- Holds a bench robot's waist motor upright above a cast deck, shaft down, and lets its belt be drawn taut. 150 a year.
- Motor: 60 mm square flange; 50 mm pilot, 3 proud; four plain 5.5 mm holes for M5 screws on a 70 circle; shaft 14 across and 30 long, with a 17 mm shoulder that stands 4.5 proud of the flange.
- Pulley on that shaft: 42 across, occupying 19 to 39 mm above the deck. The belt's middle is at 25.
- Deck, with x running from the shaft toward the belt's other pulley: M5 threads at x = 0 and −23, y = ±52.
- A post on the deck, its near face at x = −45, has a 6.5 mm hole 26 above the deck for an M5 screw that pulls the motor back.
- The belt pulls with about 160 N toward +x. Adjustment needed: 2 mm either way.
- Everything enters and is tightened through an opening 128 wide at the −x end.

The pulley sets the height. Its top is at 39 and the shoulder of the shaft takes 4.5, so the motor must sit above 43.5; for the shaft to span the whole pulley, it must sit below 49. I choose 44.

A bridge of 3 mm steel sheet, laser-cut and bent, does this in one piece. The motor's screws take nuts under the sheet. It is 66 long, with 72 between its legs for the pulley, and the belt leaves through the open end. Its feet reach 118 across, which passes the 128 opening, and leave their screws clear to be driven from above. Slots 5.5 wide with 4 mm between end centres give the 2 mm each way.

The belt tries to lift the rear: 160 N × 25 mm = 4 N m. The rear screws, 56 mm behind the front edge, hold that with about 70 N.

A 20 mm tab bent down at the rear takes an M5 clinch nut 26 above the deck. The draw screw therefore pulls almost level with the belt and hardly tips the stool. Zinc plating protects it.

The model, in build123d:

```python
"""Motor stool. Carries the waist motor on the deck, and slides on its slots to tighten the belt; all its screws are reached through the opening at the -x end. z = 0 is the motor's seat, 44 above the deck; DECK_TOP, STOOL_TOP, TAB_END and DRAW_Z are heights above the bench that the robot stands on."""

import math
from typing import NamedTuple
from build123d import *

PX = (1, 0, 0)
NX = (-1, 0, 0)
PY = (0, 1, 0)
PZ = (0, 0, 1)
CUT = Mode.SUBTRACT
PITCH_OF = {3: 0.5, 4: 0.7, 5: 0.8, 6: 1, 8: 1.25, 10: 1.5}  # ISO metric coarse
CLEAR = {3: 3.4, 4: 4.5, 5: 5.5}
LEAD_IN = 0.5


class Servo(NamedTuple):
    """A servo motor with brake and encoder: its flange seats on z = 0 and its shaft looks up."""
    side: float
    corner: float
    flange_t: float
    pcd: float
    bolt: int
    pilot: float
    pilot_h: float
    shaft: float
    shaft_l: float
    stator_l: float
    brake_l: float
    length: float
    socket_w: float
    socket_h: float
    socket_l: float


BIG = Servo(60, 78, 7, 70, 5, 50, 3, 14, 30, 64, 30, 114, 16, 12, 22)
DECK_TOP = 34
STOOL_T, STOOL_L, STOOL_IN, STOOL_OUT, STOOL_TOP = 3, 66, 36, 59, 78
STOOL_SCREW_X, STOOL_SCREW_Y, STOOL_TRAVEL, CLINCH_HOLE = (-23, 0), 52, 4, 6.4  # the belt's pull lifts the stool's rear
TAB_W = 20
TAB_END = 51
DRAW_Z = 60


def frame(origin, up, x=None):
    return Location(Plane(origin, z_dir=up) if x is None else Plane(origin, x, up))


def point(place, x=0, y=0, z=0):
    return tuple(round(v, 4) for v in (place * Pos(x, y, z)).position)


def polar(r, angle):
    return r * math.cos(math.radians(angle)), r * math.sin(math.radians(angle))


def circle_of(place, pcd, count, z=0, start=0):
    return [point(place, *polar(pcd / 2, start + 360 * k / count), z) for k in range(count)]


def disc(d, *centres):
    with BuildSketch() as sketch:
        with Locations(*(centres or [(0, 0)])):
            Circle(d / 2)
    return sketch.sketch


def outline(*corners):
    """A polygon; a third number rounds that corner."""
    with BuildSketch() as sketch:
        with BuildLine():
            Polyline(*[c[:2] for c in corners], close=True)
        make_face()
        for c in corners:
            if len(c) > 2:
                fillet(sketch.vertices().sort_by_distance((*c[:2], 0))[0], c[2])
    return sketch.sketch


def slots(w, *ends):
    with BuildSketch() as sketch:
        for a, b in ends:
            SlotCenterPoint(((a[0] + b[0]) / 2, (a[1] + b[1]) / 2), b, w)
    return sketch.sketch


def at_y(y, sketch):
    return Plane.XZ.offset(-y) * sketch


def along_x(sketch, x0, x1, mode=Mode.ADD):
    return extrude(Plane.YZ.offset(x0) * sketch, x1 - x0, dir=PX, mode=mode)


def along_y(sketch, y0, y1, mode=Mode.ADD):
    return extrude(at_y(y0, sketch), y1 - y0, dir=PY, mode=mode)


def along_z(sketch, z0, z1, mode=Mode.ADD):
    return extrude(Plane.XY.offset(z0) * sketch, z1 - z0, dir=PZ, mode=mode)


def turned(*section):
    """The section (radius, height) revolved about z."""
    with BuildPart() as body:
        revolve(Plane.XZ * outline(*section), Axis.Z)
    return body.part


class Holes(NamedTuple):
    """Like holes, entered from the side that way points to."""
    name: str
    way: tuple
    at: list
    d: float
    deep: float
    kind: str = "drill"  # drill, tap, ream; seat (bored H7) and recess (milled) have flat floors
    through: bool = False
    head: tuple = ()  # counterbore: diameter and depth; countersink: diameter
    shallow: bool = False  # a blind thread close to the far face has a flat floor

    @property
    def drilled(self):
        """A blind thread's core hole goes some pitches deeper."""
        return self.deep + ((1.6 if self.shallow else 4) * PITCH_OF[self.d] if self.kind == "tap" and not self.through else 0)

    def section(self):
        r, top = self.d / 2, 0 if self.head or self.kind in ("seat", "recess") else 0.2
        mouth = [(r, top)]
        if self.kind == "seat":
            mouth = [(r + LEAD_IN, 0), (r, -LEAD_IN)]
        elif len(self.head) == 1:
            mouth = [(self.head[0] / 2, 0), (r, r - self.head[0] / 2)]
        elif self.head:
            mouth = [(self.head[0] / 2, 0), (self.head[0] / 2, -self.head[1]), (r, -self.head[1])]
        core = r - PITCH_OF[self.d] / 2 if self.drilled > self.deep else 0
        foot = [(core, -self.deep), (core, -self.drilled)] if core else []
        return [(0, top), *mouth, (r, -self.deep), *foot, (0, -self.drilled)]

    def screws(self, lift=0):
        """Where screws sit: lift above the mouth, or down in the counterbore."""
        return [frame(p, self.way) * Pos(0, 0, lift - (self.head[1] if len(self.head) > 1 else 0)) for p in self.at]

    def threads(self):
        return [{"male": False, "d": self.d, "pitch": PITCH_OF[self.d], "from": list(p), "to": [a - self.deep * b for a, b in zip(p, self.way)]} for p in self.at]


def table(*rows):
    return {row.name: row for row in rows}


def drill(rows):
    for row in rows.values():
        tool = turned(*row.section())
        with Locations(*[frame(p, row.way) for p in row.at]):
            add(tool, mode=CUT)


STOOL_SCREWS = [(x, s * STOOL_SCREW_Y) for x in STOOL_SCREW_X for s in (1, -1)]
STOOL_H, TAB_X = STOOL_TOP - DECK_TOP - STOOL_T, -STOOL_L / 2 - STOOL_T
STOOL_SLOTS = [[(x + s * STOOL_TRAVEL / 2, y) for s in (-1, 1)] for x, y in STOOL_SCREWS]
STOOL_HOLES = table(Holes("motor screws", PZ, circle_of(Location(), BIG.pcd, 4, start=45), CLEAR[BIG.bolt], STOOL_T, through=True),
                    Holes("clinch nut", NX, [(TAB_X - STOOL_T, 0, DRAW_Z - STOOL_TOP)], CLINCH_HOLE, STOOL_T, through=True))

t, a, h, end = STOOL_T, STOOL_IN, STOOL_H, TAB_END - STOOL_TOP
upper = [(STOOL_OUT, -h), (a + t, -h, t), (a + t, 0, 2 * t)]
lower = [(a, -t, t), (a, -h - t, 2 * t), (STOOL_OUT, -h - t)]
left = lambda side: [(-c[0], *c[1:]) for c in side[::-1]]
with BuildPart() as stool:
    along_x(outline(*upper, *left(upper), *left(lower), *lower), -STOOL_L / 2, STOOL_L / 2)
    along_y(outline((0, 0), (TAB_X - t, 0, 2 * t), (TAB_X - t, end), (TAB_X, end), (TAB_X, -t, t), (0, -t)), -TAB_W / 2, TAB_W / 2)
    along_z(disc(BIG.pilot + 0.3), -t, 0, CUT)
    along_z(slots(CLEAR[5], *STOOL_SLOTS), -h - t, -h, CUT)
    drill(STOOL_HOLES)

result = stool.part
```
